- **Job:** close the open rear of a metal port housing against radio noise, and connect it to earth on the circuit board.
- **Datum:** the housing's lower rear edge; X forward, Z up, Y from the middle.
- **Housing:** 40.4 wide, 8.2 high. Its rear face leans forward by 1°, and the top corner has a 0.2 radius.
- **Underneath:** a recess 0.2 high reaches 4.8 forward. The housing's rear corner above it is bevelled, 0.2 forward by 0.15 up, to make room for a bend. Two M2 screws come up through the board at X 2.3, Y ±17.9 and clamp whatever lies there.
- **On the roof:** two pits, 2.6 wide, at Y ±19, beginning 1.6 forward of the top rear edge, for staking.
- **Behind:** a heat sink stands 1.7 away.
- **Load:** handling only, before the screws are in.
- **Environment:** server air, up to 55 °C.
- **Quantity:** 100,000 a year.

With a 0.2 mm recess to fill and no working load, the shield can be one strip of 0.2 mm nickel silver. It needs no plating after stamping, so the cut edges stay good for earth contact. A progressive die makes it.

The strip is 40 mm wide, just inside the housing. Its foot runs 4.6 mm underneath, with two 2.4 mm holes, so the M2 screws clamp it between housing and board. That makes the earth connection without a further joint.

The back follows the housing's 1° lean and lies against it, taking only 0.2 of the 1.7 mm in front of the heat sink. At the top a lip laps the roof by 1 mm and covers the seam. At each end a 2 mm tab runs on to the pit and is staked down at 45°, 0.7 mm long. The tabs hold the shield while the housing is set on the board. Inside bend radii equal the sheet's thickness.

The part in FreeCAD (millimetres):

```python
"""Cage shield. Drawn in place on the housing: here X runs rearward, with the housing's lower rear edge at X = CAGE_END, Z = 0. Its tabs are flat until they are staked."""

import FreeCAD as App
import Part
from FreeCAD import Vector
from math import cos, radians, sin, tan

NOSE_Z = 0.35
CAGE_END, CAGE_W, CAGE_H = 33.1, 40.4, 8.2
BOSS_L = 4.6
BOSS_W = 4.6
CAGE_SCREWS = [(CAGE_END - BOSS_L / 2, side * (CAGE_W - BOSS_W) / 2) for side in (-1, 1)]
DRAFT = 1
SHIELD_T, SHIELD_R, SHIELD_W, SHIELD_HOLE = 0.2, 0.2, 40, 2.4
LIP_L, CLIP_W, CLIP_L, STAKE_L, STAKE_ANGLE = 1, 2, 1.6, 0.7, 45


def cage_rear(z):
    """X of the drafted rear face at this height."""
    return CAGE_END - (z - NOSE_Z) * tan(radians(DRAFT))


stake = radians(STAKE_ANGLE)
miter = SHIELD_T * tan(stake / 2)
top = CAGE_H + SHIELD_T

# Bends as (x, z), from the bottom up and over to the tab
inner = [(cage_rear(SHIELD_T), SHIELD_T), (cage_rear(CAGE_H), CAGE_H), (cage_rear(CAGE_H) - CLIP_L, CAGE_H)]
outer = [(cage_rear(0) + SHIELD_T, 0), (cage_rear(top) + SHIELD_T, top), (inner[2][0] - miter, top)]

# End of the tab
tab_l = STAKE_L - miter / 2
tip = (inner[2][0] - tab_l * cos(stake), CAGE_H - tab_l * sin(stake))
outer_tip = (tip[0] - SHIELD_T * sin(stake), tip[1] + SHIELD_T * cos(stake))

front = CAGE_END - BOSS_L
profile = [(front, 0), *outer, outer_tip, tip, *reversed(inner), (front, SHIELD_T), (front, 0)]
wire = Part.makePolygon([Vector(x, -SHIELD_W / 2, z) for x, z in profile])
shield = Part.Face(wire).extrude(Vector(0, SHIELD_W, 0))
for bends, radius in ((inner, SHIELD_R), (outer, SHIELD_R + SHIELD_T)):
    for x, z in bends:
        bend = Vector(x, 0, z)
        edge = min(shield.Edges, key=lambda e: e.CenterOfMass.distanceToPoint(bend))
        shield = shield.makeFillet(radius, [edge])

# Only the clips at the sides reach past the lip
between_clips = Part.makeBox(
    BOSS_L,
    SHIELD_W - 2 * CLIP_W,
    2 * STAKE_L,
    Vector(cage_rear(CAGE_H) - LIP_L - BOSS_L, CLIP_W - SHIELD_W / 2, CAGE_H - STAKE_L),
)
screw_holes = [Part.makeCylinder(SHIELD_HOLE / 2, SHIELD_T, Vector(x, y, 0)) for x, y in CAGE_SCREWS]

result = shield.cut([between_clips, *screw_holes])
Part.show(result)
```
